Six breakers and sixteen terminals of a trunking distribution board hang in a 300.8 mm row on this 35 mm rail to IEC 60715; the whole board weighs under 2.6 kg. Their feet grip lips 1 mm thick and reach 5 mm behind the lips' front face, and the earth terminals at the row's two ends need the rail to conduct as well as their 4 mm² copper wire. Seven floor hooks hold it at 36 mm pitch, their 3 × 4 mm posts starting from 101 mm left to 115 mm right of its middle, with heads that reach 4.8 mm further left and leave 1.1 mm under them; laid on 5 mm too far left, it slides right until a catch 151 mm left of the middle springs up behind its end (indoors, 5,000 a year).

The rail has to carry standard feet, conduct earth from end to end and lock into the floor hooks by a 5 mm slide. It is roll formed from 1 mm galvanised strip, since the standard top-hat section is the same all along. Its 7.5 mm depth leaves 2.5 mm behind feet that reach back 5 mm.

Eight slots of 25 × 5.2 mm at 36 mm pitch let the hook heads through. After the slide each head lies 3.3 mm over the steel beyond its slot's end. The leftmost slot has no hook.

At a slot about 40 mm² of steel remain. With 0.15 Ω mm²/m against copper's 0.0175, that equals 40 × 0.0175/0.15 = 4.7 mm² of copper, more than the earth wire. A length of 301 mm covers the row and leaves 0.5 mm to the catch.

The part in CadQuery (millimetres):

```python
"""Rail."""

import cadquery as cq

RAIL_W, RAIL_TROUGH, RAIL_H, RAIL_T, RAIL_R, RAIL_X = 35, 27, 7.5, 1, 0.8, 150.5
RAIL_SLOT, RAIL_SLOT_PITCH, RAIL_SLOTS = (25, 5.2), 36, 8
ACROSS_H = "ZX"  # sketch in Z and X, extruded along Y

side = RAIL_TROUGH / 2


def at_bend(edge):
    """The bends lie inboard of the edges of the flanges."""
    return abs(edge.Center().x) < RAIL_W / 2 - RAIL_T


piece = (
    cq.Workplane("XY")
    .polyline([
        (-RAIL_W / 2, 0),
        (-side + RAIL_T, 0),
        (-side + RAIL_T, RAIL_T - RAIL_H),
        (side - RAIL_T, RAIL_T - RAIL_H),
        (side - RAIL_T, 0),
        (RAIL_W / 2, 0),
        (RAIL_W / 2, -RAIL_T),
        (side, -RAIL_T),
        (side, -RAIL_H),
        (-side, -RAIL_H),
        (-side, -RAIL_T),
        (-RAIL_W / 2, -RAIL_T),
    ])
    .close()
    .extrude(RAIL_X, both=True)
)

# inside of the bends, then outside
piece = piece.edges("|Z exc (<Y or >Y)").filter(at_bend).fillet(RAIL_R)
piece = piece.edges("|Z and (<Y or >Y)").filter(at_bend).fillet(RAIL_R + RAIL_T)

slots = (
    cq.Workplane(ACROSS_H)
    .rarray(RAIL_SLOT_PITCH, 1, RAIL_SLOTS, 1)
    .slot2D(*RAIL_SLOT)
    .extrude(-RAIL_H)
)

result = piece.cut(slots)
```
